Each end of a permanent-magnet rotor needs a ring that closes the row of magnets and lets the rotor be balanced.

- Seat: a steel shaft ground to 70.06 mm. At one end there are 10 mm between the steel sleeves that carry the magnets and a collar, at the other 11 mm between the sleeves and a circlip.
- The magnets' outer radius is 56 mm. A band wound over them runs 5 mm onto the ring and needs a level seat.
- The ring lies 0.2 mm from the magnets' ends and must not lead their flux round the air gap.
- Correction: at least 450 g mm at each end, added in small steps on the balancing machine and safe at 2,000 r/min.
- The rotor warms by about 80 K, and the ring must not come loose.
- 2,400 a year.

A ring of ordinary steel would short-circuit the magnets' ends, so it is non-magnetic: stainless 303, which also turns and taps freely. It is made from tube.

Stainless grows more than the shaft: 70 × 5 × 10⁻⁶ × 80 = 0.028 mm over the temperature rise. The bore is therefore 69.97 mm H7, up to 0.09 mm tight when cold, so that it still grips when hot.

The outside is 112 mm, level with the magnets, so the band runs straight onto it. The 1 mm chamfers spare the tape a sharp edge.

Twelve M8 holes go through on a 46 mm radius, with 6 mm of metal outside them. A 3 g set screw there adds 138 g mm. Six neighbouring ones add up to about 530 g mm, and choosing the holes gives the direction. Adding screws leaves the ring whole, so a correction can be undone. Each screw is set in medium-strength threadlocker, as nothing else keeps it from working out of its through hole and into the winding.

The model, in CadQuery:

```python
"""Balance ring."""

import cadquery as cq

MAGNET_R = 56
BALANCE_RING_T = 10
SHAFT_BODY_D = 70
SLEEVE_FIT = 0.06
BALANCE_RING_FIT = 0.09


def ring_section(inner, outer, length, edge):
    """The section of a plain ring with all four edges chamfered."""
    return [(inner + edge, 0), (outer - edge, 0), (outer, edge), (outer, length - edge), (outer - edge, length), (inner + edge, length), (inner, length - edge), (inner, edge)]


SLEEVE_SEAT_R = (SHAFT_BODY_D + SLEEVE_FIT) / 2
BALANCE_RING_EDGE = 1
BALANCE_RING_BORE_R, BALANCE_HOLES_R, BALANCE_HOLES, BALANCE_THREAD = SLEEVE_SEAT_R - BALANCE_RING_FIT / 2, 46, 12, 8

ring = (
    cq.Workplane("XZ")
    .polyline(ring_section(BALANCE_RING_BORE_R, MAGNET_R, BALANCE_RING_T, BALANCE_RING_EDGE))
    .close()
    .revolve(360, (0, 0), (0, 1))
)
# M8, for the 3 g set screws that each rotor needs on the balancing machine: up to 530 g mm a ring
holes = (
    cq.Workplane("XY")
    .polarArray(BALANCE_HOLES_R, 0, 360, BALANCE_HOLES)
    .circle(BALANCE_THREAD / 2)
    .extrude(BALANCE_RING_T)
)

result = ring.cut(holes)
```
